We need 5,000 a year of the sliding frame that opens a chip test socket: pushed down 2.7 mm with up to 70 N, in air at -60 to 150 °C, it swings 100 bare, live contacts aside so a chip can drop through. In mm above the face it lands on, at rest, their levers are 0.2 thick at 0.65 pitch and end at 7.35 in a 0.35 radius, centred 19.6 from the middle in two rows of 20 and 16.6 in two rows of 30; they must go 1.5 outward, while their arms, farther in, rise to 8.3. The frame passes a 30 x 24 island and four 5 mm bosses, 4.5 high on 40 x 34 centres, where it holds steel guides with a 5.8 x 0.8 rim and a 4.52 shank, flush with its top, and 4 mm springs push up at 10 on 39 x 21.6; the top may reach 13.

The frame rubs on live contacts, so it must insulate, and it must stay stiff at 150 °C. PPS-GF40 does both, and moulding forms the fine ribs at no extra work per piece.

Over each row a notch holds a cam, an arc of 7 mm radius. It meets the levers at 44.5° and steepens to about 65° by the end of the stroke, as their springs push back harder. Each lever runs in its own 0.36 mm groove, so neighbours can't touch. Grooves, cams and pockets all open downward for a straight pull. The notches' sides have 3° of draft, because the mould halves shut on each other there.

The 30.4 x 24.4 mm window clears the island by about 0.3 mm a side when pressed. Pockets of 5.4 mm swallow the bosses, with 0.2 mm left above them at full stroke. The remaining thick corners are cored to a 1.6 mm skin under the top.

CAD program (CadQuery, mm):

```python
"""Cover, at rest. Its z = 0 lies 11.5 mm (DECK_Z) below the face it lands on."""

from math import cos, radians, sin, tan
import cadquery as cq

CHIP_L, CHIP_W, PITCH = 20, 14, 0.65
LONG_ROW, SHORT_ROW = 30, 20
ROWS = [(0, CHIP_L / 2, SHORT_ROW), (90, CHIP_W / 2, LONG_ROW),
        (180, CHIP_L / 2, SHORT_ROW), (270, CHIP_W / 2, LONG_ROW)]
LENGTH, WIDTH, CORNER_R, DRAFT = 47.5, 41.5, 2, 0.6
DECK_Z = 11.5
TOP_Z = 24.5
STROKE = 2.7
SKIRT_Z = DECK_Z + STROKE
HEIGHT = TOP_Z - SKIRT_Z
FLARE = HEIGHT * tan(radians(DRAFT))  # what the draft adds to each side of an opening over the height
BAY_MARGIN = 0.9
BOSS_D, BOSS_Z, BOSS_PLAY = 5, 16, 0.2  # bosses that lengthen the bushings' guide bores
CORE_R = 0.8
SKIN = 1.6
WINDOW_L, WINDOW_W, WINDOW_R, EDGE_R = 30.4, 24.4, 1.2, 0.5
NOTCH_Z, NOTCH_DRAFT = 21.5, 3  # the mould's halves shut on each other along the notches' sides
COVER_CORE, COVER_CORE_AT = (4.2, 5.2), (13.9, 16.5)
CAM_BACK_U, CAM_R, CAM_ANGLE = 8.8, 7, 44.5  # the cam's slope where it first meets a lever
RIB_OFFSET, GROOVE_W, GROOVE_Z = (0.6, -0.5), 0.36, 17.8  # ribs on the cam, between the levers
RING_D, RING_DEPTH, PIT_D, PIT_DEPTH, RING_SPAN = 3.2, 0.3, 1.5, 0.8, 18
PANEL_L, PANEL_W, FIELD_D, PANEL_Y, PANEL_DEPTH = 23, 2.8, 5, 16.8, 0.2
POST_SPAN_X, POST_SPAN_Y = 40, 34
RIM_D = 5.8
RIM_PLAY = 0.1
RIM_T = 0.8
SHANK_HOLE = 4.5
SHANK_Z = BOSS_Z + STROKE + BOSS_PLAY
POCKET_D, SPRING_SPAN_X, SPRING_SPAN_Y = 4.4, 39, 21.6
BLEND = 0.15
HIP_U = 11.4
LEVER_U = 9.6
LEVER_Z = 18.5
LEVER_R = 0.35
POSTS = (POST_SPAN_X, POST_SPAN_Y, 2, 2)
SPRINGS = (SPRING_SPAN_X, SPRING_SPAN_Y, 2, 2)


def level(z):
    return cq.Workplane("XY", origin=(0, 0, z))


def rounded(length, width, radius):
    return cq.Sketch().rect(length, width).vertices().fillet(radius)


def row_width(count, margin):
    return (count - 1) * PITCH + 2 * margin


def notch_room(shift):
    """Room for the arms inside the cam and for the levers outside it; shifted, the cam gives its ribs' crests.

    The cam is an arc that steepens as the springs' force grows. It touches the lever as stamped; the fitted one stands clear.
    """
    slope, reach = radians(CAM_ANGLE), CAM_R + LEVER_R
    side = cq.Workplane("XZ", origin=(0, WIDTH / 2, 0))
    cam_at = (LEVER_U - reach * sin(slope) + shift[0], LEVER_Z + reach * cos(slope) + shift[1])
    cam = cq.Workplane(side.plane).pushPoints([cam_at]).circle(CAM_R).extrude(WIDTH)
    arms = (
        cq.Workplane(side.plane)
        .polyline([(0, SKIRT_Z), (HIP_U, SKIRT_Z), (HIP_U, GROOVE_Z), (CAM_BACK_U, GROOVE_Z),
                   (CAM_BACK_U - BLEND, TOP_Z - SKIN), (0, TOP_Z - SKIN)])
        .close()
        .extrude(WIDTH)
    )
    return (
        cq.Workplane(side.plane)
        .polyline([(0, SKIRT_Z), (WIDTH / 2, SKIRT_Z), (WIDTH / 2, NOTCH_Z), (0, NOTCH_Z)])
        .close()
        .extrude(WIDTH)
        .cut(cam)
        .union(arms)
    )


cover = level(SKIRT_Z).placeSketch(rounded(LENGTH, WIDTH, CORNER_R)).extrude(HEIGHT, taper=DRAFT)
window = (
    level(SKIRT_Z)
    .placeSketch(rounded(WINDOW_L + 2 * FLARE, WINDOW_W + 2 * FLARE, WINDOW_R + FLARE))
    .extrude(HEIGHT, taper=DRAFT)
)
cover = cover.cut(window).faces(">Z").edges().fillet(EDGE_R)

# Over each row: a notch with its cam, and ribs that keep each lever in a groove of its own
for angle, edge, count in ROWS:
    notch = (RIB_OFFSET, SKIRT_Z, row_width(count, BAY_MARGIN), 1, NOTCH_DRAFT)
    grooves = ((0, 0), GROOVE_Z, GROOVE_W, count, DRAFT)
    for shift, z, width, copies, draft in (notch, grooves):
        room = (
            level(z)
            .rarray(PITCH, PITCH, 1, copies)
            .rect(WIDTH, width)
            .extrude(TOP_Z - z, taper=draft)
            .intersect(notch_room(shift))
            .translate((edge, 0, 0))
            .rotate((0, 0, 0), (0, 0, 1), angle)
        )
        cover = cover.cut(room)

# Cored corners, pockets for springs and bosses, and the bushings' seats
core_section = (
    cq.Sketch()
    .rarray(2 * COVER_CORE_AT[0], 2 * COVER_CORE_AT[1], 2, 2)
    .rect(COVER_CORE[0] + 2 * FLARE, COVER_CORE[1] + 2 * FLARE)
    .reset()
    .vertices()
    .fillet(CORE_R + FLARE)
)
cores = level(TOP_Z - SKIN - HEIGHT).placeSketch(core_section).extrude(HEIGHT, taper=DRAFT)
pockets = (
    level(NOTCH_Z - HEIGHT)
    .rarray(*SPRINGS)
    .circle(POCKET_D / 2 + FLARE)
    .extrude(HEIGHT, taper=DRAFT)
)
bosses = (
    level(SHANK_Z - HEIGHT)
    .rarray(*POSTS)
    .circle(BOSS_D / 2 + BOSS_PLAY + FLARE)
    .extrude(HEIGHT, taper=DRAFT)
)
cover = cover.cut(cores).cut(pockets).cut(bosses)
cover = (
    cover.copyWorkplane(level(TOP_Z))
    .rarray(*POSTS)
    .cboreHole(SHANK_HOLE, RIM_D + 2 * RIM_PLAY, RIM_T)
)

# Ringed recesses and the two marking fields
cover = (
    cover.copyWorkplane(level(TOP_Z))
    .rarray(POST_SPAN_X, RING_SPAN, 2, 2)
    .cboreHole(PIT_D, RING_D, RING_DEPTH, PIT_DEPTH)
)
cover = (
    cover.copyWorkplane(level(TOP_Z))
    .pushPoints([(0, PANEL_Y)])
    .rect(PANEL_L, PANEL_W)
    .pushPoints([(0, -PANEL_Y)])
    .circle(FIELD_D / 2)
    .cutBlind(-PANEL_DEPTH)
)

result = cover
```
